One end of a pool cleaner's front roller needs a pulley that takes power from the gearmotor.

- Belt: HTD 5M, 9 mm wide. The motor's pulley has 14 teeth, turns at 60 rpm and guides the belt sideways.
- Roller speed wanted: 30 rpm, both ways.
- Peak torque: 2.3 N m, for both rollers together.
- Roller end: a plastic journal 19.7 mm across, which runs in a bearing and must stay smooth. A socket of any shape, up to 14.5 mm across and 5.4 mm deep, can be moulded in its face, with a screw pilot on the axis.
- The pulley must come off with a screwdriver, because the bearing plate slides off over the journal.
- It runs in pool water with some sand, unlubricated.
- Quantity: 5,000 a year.

Halving 60 rpm from 14 teeth takes 28 teeth, 43.4 mm across the tips. At 2.3 N m the belt pulls 2.3 / 0.0223 = 103 N.

The torque must pass through the end of a 19.7 mm journal. A screw alone would work loose as the drive reverses, so the pulley has a hexagonal plug, 12 mm across flats and 5.6 mm long. If half of each face bears, they see about 12 MPa on average at peak torque. The plug bottoms in the 5.4 mm socket and leaves 0.2 mm between pulley and journal. One screw on the axis only holds it in.

The drum is 9.6 mm wide for the 9 mm belt. It needs no flanges, since the other pulley guides the belt. Its inside is hollowed to a 2.2 mm web and a rim of 1.8 mm under the grooves, so the walls cool evenly. The screw's head sinks into the plug.

Acetal runs wet without rust and moulds accurate teeth.

The model, in FreeCAD:

```python
"""Driven pulley."""

import math
import FreeCAD as App
import Part
from FreeCAD import Vector

HTD5 = dict(pitch=5, width=9, back=1.1, land=0.57, depth=2.0, root=2.9, tip=1.6)  # HTD 5M belt; this pulley takes only its pitch and land
HTD5_GROOVE = dict(depth=2.16, radius=1.53, flare=6, tip=0.4)  # HTD 5M pulley: a round floor, flanks that open by so many degrees, rounded tips
DRIVEN_TEETH = 28
TOOTH_LEAD = 1
PULLEY_X = 160
PULLEY_L = 18.8
JOURNAL_L = 5.4
HEX_AF = 12
SMALL_PULLEY_X = PULLEY_X + PULLEY_L + JOURNAL_L + 0.2
SMALL_PULLEY_L = 9.6
DRIVEN_WEB = 2.2
PULLEY_FILLET = 1.2
SHOULDER_FILLET = 0.4
MEDIUM = (3.5, 13)
CLEAR = {2.9: 3.4, 3.5: 4.2, 4.2: 5, 4: 4.5}
DRAFT = 0.6


def lean(height, angle=DRAFT):
    """How far a face at that angle runs out over a height."""
    return height * math.tan(math.radians(angle))


def polar(r, angle):
    return r * math.cos(math.radians(angle)), r * math.sin(math.radians(angle))


def pin(d, z0, z1, draft=DRAFT):
    """A round boss or core pin, d across at z0, that narrows toward z1."""
    height = abs(z1 - z0)
    return Part.makeCone(d / 2, d / 2 - lean(height, draft), height, Vector(0, 0, z0), Vector(0, 0, z1 - z0))


def rims(part, z, *radii):
    """The circular edges about the z axis that lie at this height, each the nearest to one of the radii."""
    circles = [e for e in part.Edges if isinstance(e.Curve, Part.Circle) and (e.Curve.Center - Vector(0, 0, z)).Length < 0.01]
    return [min(circles, key=lambda e: abs(e.Curve.Radius - r)) for r in radii]


def roots(part, *places):
    """The edges round all that stands on the faces at these places."""
    edges = []
    for at in places:
        point = Part.Vertex(*at)
        face = min(part.Faces, key=lambda f: f.distToShape(point)[0])
        outer = face.OuterWire
        edges += [e for wire in face.Wires if not wire.isSame(outer) for e in wire.Edges]
    return edges


def pitch_radius(belt, teeth):
    return teeth * belt["pitch"] / (2 * math.pi)


def pulley_groove(rim, z, grow=0):
    """The outline of one groove on the x axis at height z, grown by so much all round; it runs out past the rim."""
    depth, radius, flare = HTD5_GROOVE["depth"], HTD5_GROOVE["radius"], HTD5_GROOVE["flare"]
    centre = rim + radius - depth
    x, y = polar(radius + grow, 90 + flare)
    x += centre
    end = rim + 1
    mouth = y + lean(end - x, flare)
    a, b = Vector(x, -y, z), Vector(x, y, z)
    c, d = Vector(end, mouth, z), Vector(end, -mouth, z)
    floor = Part.Arc(a, Vector(centre - radius - grow, 0, z), b)
    return Part.Wire([
        floor.toShape(),
        Part.LineSegment(b, c).toShape(),
        Part.LineSegment(c, d).toShape(),
        Part.LineSegment(d, a).toShape(),
    ])


def toothed(belt, teeth, z0, z1):
    """A pulley's toothed drum, with a groove on the x axis, drafted toward z1, where the belt goes on; it has the standard's size in its middle."""
    height = z1 - z0
    tip = pitch_radius(belt, teeth) - belt["land"] + lean(height / 2, 0.5)
    taper = lean(height, 0.5)
    groove = Part.makeLoft([pulley_groove(tip, z0), pulley_groove(tip, z1, taper)], True, True)
    grooves = [groove.rotated(Vector(0, 0, 0), Vector(0, 0, 1), i * 360 / teeth) for i in range(teeth)]
    drum = Part.makeCone(tip, tip - taper, height, Vector(0, 0, z0)).cut(grooves)

    along = [e for e in drum.Edges if z0 + 1 < e.CenterOfMass.z < z1 - 1]
    drum = drum.makeFillet(HTD5_GROOVE["tip"], [e for e in along if math.hypot(e.CenterOfMass.x, e.CenterOfMass.y) > tip - HTD5_GROOVE["tip"]])

    base = Vector(0, 0, z1 - TOOTH_LEAD)
    lead = Part.makeCylinder(tip + 1, TOOTH_LEAD, base).cut(Part.makeCone(tip, tip - 0.7 * TOOTH_LEAD, TOOTH_LEAD, base))
    return drum.cut(lead)


def hexagon(across, z0, z1):
    wires = []
    for flat, z in ((across / 2, z0), (across / 2 - lean(abs(z1 - z0), 0.5), z1)):
        corner = flat / math.cos(math.radians(30))
        wires.append(Part.makePolygon([Vector(*polar(corner, 60 * i), z) for i in range(6)] + [Vector(corner, 0, z)]))
    return Part.makeLoft(wires, True, True)


DRIVEN_PLUG = SMALL_PULLEY_X - PULLEY_X - PULLEY_L
DRIVEN_RIM_R = pitch_radius(HTD5, DRIVEN_TEETH) - HTD5["land"] - HTD5_GROOVE["depth"] - 1.8


def make_driven_pulley():
    pulley = toothed(HTD5, DRIVEN_TEETH, 0, SMALL_PULLEY_L)
    pulley = pulley.fuse(hexagon(HEX_AF, 0, -DRIVEN_PLUG))  # plugs into the journal's socket
    for core in (
        pin(2 * DRIVEN_RIM_R, SMALL_PULLEY_L, DRIVEN_WEB),
        pin(7.8, DRIVEN_WEB, DRIVEN_WEB - DRIVEN_PLUG),
        pin(CLEAR[MEDIUM[0]], 0, -DRIVEN_PLUG),
    ):
        pulley = pulley.cut(core)
    pulley = pulley.makeFillet(PULLEY_FILLET, rims(pulley, DRIVEN_WEB, 0, DRIVEN_RIM_R))
    return pulley.makeFillet(SHOULDER_FILLET, roots(pulley, (HEX_AF, 0, 0)) + rims(pulley, DRIVEN_WEB - DRIVEN_PLUG, HEX_AF / 2))


result = make_driven_pulley()
Part.show(result)
```
